- Swings one arm of a toy robot out from its cab, driven by a rising lifter. One shape must serve left and right, turned by 180° about the vertical.
- Datum: the cab pivot, in the middle of the lugs; x along the pivot, y outwards, z up.
- Cab lugs: inner faces 20.4 mm apart, with 2.7 mm holes.
- Arm lugs: the same, 24 mm above the cab pivot when closed.
- Pins: 2.5 mm steel, 28 long, knurled over the middle 7 mm. They turn in the lugs and must stay fixed in the link.
- Lifter: acetal, with a level groove, 3.1 mm high, from its mouth at x −5.3 to its floor at −1 (−2.6 at its near end, which is 13.5 mm inwards of the pivot). It starts at z −11.5 and rises 22.9 mm.
- The arm must swing out by about 65°.
- Load: a 3 N push on the arm.
- 120,000 a year.

The lifter's stroke and the swing fix the lever. A stub 21 mm from the pivot, moving from 11.5 mm below it to 11.5 above, turns the link by 2 × asin(11.5 / 21) = 66°. It stays level with the groove at both ends and slides only 3.4 mm along it.

The link is acetal, like the lifter. Acetal wears faster on itself than on nylon or steel, and the round stub touches the groove's flat side only along a line, 2.1 mm long without the bevel. With a contact modulus of 1600 MPa for the pair, 4 N presses there with √(4 × 1600 / (π × 2.1 × 1.5)) = 25 MPa at most. Acetal yields at about 65 MPa, and a toy's few strokes allow the wear. It is 20 mm wide between the lugs, to keep the arm from twisting. A 2.4 mm web joins two 5.4 mm barrels. The lever lies beside the groove, and its 3 mm stub reaches in sideways. A 3 N push puts about 4 N on the stub, which is little.

Each barrel has a straight 2.47 mm land in its middle 7 mm, where the knurl bites, and a wider lead from either end. A pin therefore grips the same in both hands of the link. The mould draws along the pivots, without slides.

CAD program (build123d, mm):

```python
"""Inner arm link."""

import math
from build123d import *

DRAFT = 0.6  # degrees
SLOPE = math.tan(math.radians(DRAFT))
PIN_TIGHT = 2.47
LINK_GRIP = 7  # length of a link pin's knurl, and of the land in the middle of a link that takes it
LIFT = 70  # degrees by which the links that carry the cab turn as the toy stands up
REACH = 142  # length of those links
HIP_UPPER = (28, 57)
CAB_UPPER = (HIP_UPPER[0] + REACH, HIP_UPPER[1])
LEVER_R = 20
STUB_D, GROOVE_X = 3, (2.9, 5.3)  # the inner links' stubs run in grooves on the lifter's faces, this far from its middle
ARM_LINK = 24
LINK_WIDTH = 20
LINK_PARTING = -8.5
ARM_LEVER = 21
PLANES = {"x": (Plane.YZ, 1), "y": (Plane.XZ, -1), "z": (Plane.XY, 1)}  # sketches lie in (y, z), (x, z) and (x, y)
SIDES = (1, -1)  # the link's two ends along x


def polar(at, radius, angle):
    """The point at that radius and angle from another."""
    return (at[0] + radius * math.cos(math.radians(angle)), at[1] + radius * math.sin(math.radians(angle)))


def bearing(a, b):
    """The direction from a to b, in degrees."""
    return math.degrees(math.atan2(b[1] - a[1], b[0] - a[0]))


def outline(corners, inset=0.0):
    """A sketch from its corners, (u, v) or (u, v, radius); inset moves all its edges inward."""
    points = [Vector(c[0], c[1]) for c in corners]
    if sum(a.cross(b).Z for a, b in zip(points, points[1:] + points[:1])) < 0:
        return outline(corners[::-1], inset)
    runs = []
    for k, p in enumerate(points):
        come, go = (p - points[k - 1]).normalized(), (points[(k + 1) % len(points)] - p).normalized()
        turn = math.atan2(come.cross(go).Z, come.dot(go))
        inward = Vector(-(come + go).Y, (come + go).X).normalized()
        p, sense = p + inward * (inset / math.cos(turn / 2)), math.copysign(1, turn)
        radius = corners[k][2] - sense * inset if len(corners[k]) > 2 and corners[k][2] else 0
        reach = radius * abs(math.tan(turn / 2))
        runs.append([p - come * reach, p + inward * (sense * radius * (1 / math.cos(turn / 2) - 1)), p + go * reach] if radius > 0.25 else [p])
    edges = []
    for run, after in zip(runs, runs[1:] + runs[:1]):
        edges += [Edge.make_three_point_arc(*run)] if len(run) > 1 else []
        edges += [Edge.make_line(run[-1], after[0])] if (run[-1] - after[0]).length > 1e-6 else []
    return Face(Wire(edges))


def rect(u0, u1, v0, v1, radius=0):
    return outline([(u0, v0, radius), (u1, v0, radius), (u1, v1, radius), (u0, v1, radius)])


def disc(at, d):
    return Face(Wire.make_circle(d / 2, Plane((*at, 0))))


def hull(*circles):
    """The sketch round circles (centre, diameter), listed anticlockwise."""
    pairs = list(zip(circles, circles[1:] + circles[:1]))
    normals = [bearing(a, b) - math.degrees(math.acos((da - db) / 2 / math.dist(a, b))) for (a, da), (b, db) in pairs]
    edges = []
    for k, ((a, da), (b, db)) in enumerate(pairs):
        sweep = (normals[k] - normals[k - 1]) % 360
        edges.append(Edge.make_three_point_arc(*(polar(a, da / 2, normals[k - 1] + sweep * f) for f in (0, 0.5, 1))))
        edges.append(Edge.make_line(polar(a, da / 2, normals[k]), polar(b, db / 2, normals[k])))
    return Face(Wire(edges))


def prism(axis, sketch, start, end, taper=DRAFT, edge=0.0, bevel=0.0):
    """A sketch extruded along an axis; it narrows toward its end by the draft, and that end is rounded or chamfered."""
    plane, sense = PLANES[axis]
    way = plane.z_dir * (sense * math.copysign(1, end - start))
    face = plane.offset(sense * start) * sketch
    solid = Solid.extrude(face, way * abs(end - start))
    if taper:
        walls = [f for f in solid.faces() if abs(f.normal_at().dot(way)) < 0.5]
        solid = solid.draft(walls, Plane(face.center(), z_dir=way), taper)
    if edge or bevel:
        rim = solid.faces().sort_by(Axis((0, 0, 0), way))[-1].edges()
        solid = solid.fillet(edge, rim) if edge else solid.chamfer(bevel, None, rim)
    return solid


def rod(axis, at, d, start, end, taper=DRAFT, edge=0.0, bevel=0.0):
    """A boss, or the pin that cores a hole."""
    return prism(axis, disc(at, d), start, end, taper, edge, bevel)


def turned(profile):
    """A profile of (radius, z) corners revolved about z."""
    return Solid.revolve(Plane.XZ * outline(profile), 360, Axis.Z)


def pad(*solids):
    add(list(solids))


def pocket(*solids):
    add(list(solids), mode=Mode.SUBTRACT)


def bore(axis, at, d, mouth, end, reach=0.3, lead=0.3, slope=0.0):
    """A cored hole with a lead-in chamfer at its mouth; the core pin stands out of the mouth by reach."""
    plane, sense = PLANES[axis]
    depth, r = abs(end - mouth), d / 2
    frame = Plane(plane.offset(sense * mouth).from_local_coords(at), z_dir=plane.z_dir * (sense * math.copysign(1, end - mouth)))
    return frame * turned([(0, -reach), (r + lead, -reach), (r + lead, 0), (r, lead), (r - slope * depth, depth), (0, depth)])


def seat(axis, at, d, mouth, end, grip=6.0, reach=0.3):
    """A deep hole for a pressed pin: a drafted lead, then a straight land of that length."""
    land = end - math.copysign(grip, end - mouth)
    lead = d + 0.1 + 2 * SLOPE * abs(land - mouth)
    return [bore(axis, at, d, land, end, 0.1, 0.04), rod(axis, at, lead, mouth - math.copysign(reach, end - mouth), land)]


LEVER_PIN = polar(CAB_UPPER, LEVER_R, -LIFT / 2)
HEAD_RISE = 2 * (CAB_UPPER[1] - LEVER_PIN[1])
ARM_SWING = 2 * math.degrees(math.asin(HEAD_RISE / 2 / ARM_LEVER))
ARM_STUB = polar((0, 0), ARM_LEVER, 180 + ARM_SWING / 2)  # from the inner link's pivot


def link_bore(at):
    """A land in the middle of the link with a lead from either end, so that the pin grips whichever way round the link lies."""
    half, land = LINK_WIDTH / 2, LINK_GRIP / 2
    return [cut for s in SIDES for cut in seat("x", at, PIN_TIGHT, s * half, 0, land)]


lever = True

half, ends, (tip, root) = LINK_WIDTH / 2, [(0, 0), (0, ARM_LINK)], GROOVE_X
with BuildPart() as part:
    for end in (-half, half):
        pad(*(rod("x", at, 5.4, LINK_PARTING, end) for at in ends), prism("x", rect(-1.2, 1.2, 0, ARM_LINK), LINK_PARTING, end))
    if lever:
        pad(prism("x", hull(((0, 0), 7), (ARM_STUB, 5)), LINK_PARTING, -root - 0.2), rod("x", ARM_STUB, STUB_D, -root - 0.4, -tip, 0, bevel=0.3))
    pocket(*(cut for at in ends for cut in link_bore(at)))

result = part.part
```
